- Insulates an end face of a servo motor's stator from its coils and guides the wire. One at each end, 100,000 a year.
- Datum: end face of the steel stack, on the axis.
- Stack: 54 outside, bore 25.5 to be kept clear, twelve teeth 4 wide at 30°, slot floors 24 from the axis. Three 1.6 mm holes at radius 25, in line with teeth at 0, 120 and 240°.
- Slot paper, 0.2 thick, stands 1 mm out of the stack.
- Each tooth gets 60 tight turns of 0.45 mm wire between radius 14.2 and 23.8.
- At the rear end two 0.8 mm pins per tooth, each with a knurled foot, at radius direction 25 and ±2.4 across, hold the wire's ends. A circuit board lies over them, 4.5 above the datum.
- The metal frame is shrunk on hot; its bore, when cold, is 53.91 mm at the rear end and 53 at the front end. Resin is then moulded round the winding and fills the gap to the frame. Windings run hot, well over 100 °C.

Twelve equal spokes on a rim, with pegs and pin holes, come out of one mould without further work. Glass-filled PBT insulates, stands the heat and holds a pressed pin. The pin holes are in every piece, so one mould serves both ends.

Each spoke covers its tooth, 4 mm wide and 1.5 high. Its upper edges are rounded by 0.5 mm, so the wire does not bend over a sharp corner. A lug at the inner end, 2.8 mm high, keeps the turns out of the bore. At the outer end a stand 4.5 mm high holds them off the rim and carries the board.

The rim is 2.8 mm high and 52.4 outside, clear of the frame. That leaves 1.7 mm under the board for the wire wrapped on the pins. The pin holes are 0.79 mm, tight on the pins. Three tapered 1.5 mm pegs locate the piece on the stack.

The model, in FreeCAD:

```python
"""End insulator."""

from math import cos, radians, sin, tan
import FreeCAD as App
import Part
from FreeCAD import Vector

CORE_DRAFT = 3
SLOTS = 12
TOOTH_W = 4
YOKE_AT = 24
PEG_R = 25
PEG_D = 1.5
PEG_L = 2
LINER_OUT = 1
INSULATOR_D, SPOKE_FROM, SPOKE_H, RIM_H, STAND_W, STAND_H = 52.4, 13.1, 1.5, 2.8, 2.4, 4.5
COIL_FROM = 14.2
PIN = (25, 2.4)
PIN_D = 0.8
PIN_FOOT = 1.1
PIN_TIGHT = 0.01
UP = Vector(0, 0, 1)


def polar(r, angle):
    return r * cos(radians(angle)), r * sin(radians(angle))


PEGS = [polar(PEG_R, 120 * k) for k in range(3)]
SLOT_ANGLE = 360 / SLOTS
PINS = [App.Rotation(UP, SLOT_ANGLE * k).multVec(Vector(PIN[0], side * PIN[1], PIN_FOOT)) for k in range(SLOTS) for side in (-1, 1)]


def around_slots(shape):
    return [shape.rotated(Vector(0, 0, 0), UP, SLOT_ANGLE * k) for k in range(SLOTS)]


def insulator_body():
    """A rim with a spoke on each tooth. A lug keeps the turns off the bore; a stand keeps them off the rim, and carries the board."""
    spoke = Part.makeBox(PEG_R - SPOKE_FROM, TOOTH_W, SPOKE_H, Vector(SPOKE_FROM, -TOOTH_W / 2, 0))
    top_sides = [
        e for e in spoke.Edges
        if e.CenterOfMass.z > SPOKE_H - 0.01 and abs(e.CenterOfMass.y) > TOOTH_W / 2 - 0.01
    ]
    spoke = spoke.makeFillet(SPOKE_H - LINER_OUT, top_sides)
    lug = Part.makeBox(COIL_FROM - SPOKE_FROM, TOOTH_W, RIM_H, Vector(SPOKE_FROM, -TOOTH_W / 2, 0))
    stand = Part.makeBox(SPOKE_H, STAND_W, STAND_H, Vector(YOKE_AT, -STAND_W / 2, 0))
    tooth = spoke.multiFuse([lug, stand]).removeSplitter()

    corner_r = YOKE_AT / cos(radians(SLOT_ANGLE / 2))
    corners = [Vector(*polar(corner_r, SLOT_ANGLE * (k + 0.5)), 0) for k in range(SLOTS)]
    opening = Part.Face(Part.makePolygon(corners + corners[:1])).extrude(Vector(0, 0, RIM_H))
    rim = Part.makeCylinder(INSULATOR_D / 2, RIM_H).cut(opening)
    return rim.multiFuse(around_slots(tooth)).removeSplitter()


peg_tip_r = PEG_D / 2 - PEG_L * tan(radians(CORE_DRAFT))
pegs = [Part.makeCone(PEG_D / 2, peg_tip_r, PEG_L, Vector(x, y, 0), Vector(0, 0, -1)) for x, y in PEGS]
pin_holes = [Part.makeCylinder((PIN_D - PIN_TIGHT) / 2, RIM_H, place) for place in PINS]

insulator = insulator_body().multiFuse(pegs).removeSplitter()
insulator = insulator.cut(Part.makeCompound(pin_holes))

result = insulator
Part.show(result)
```
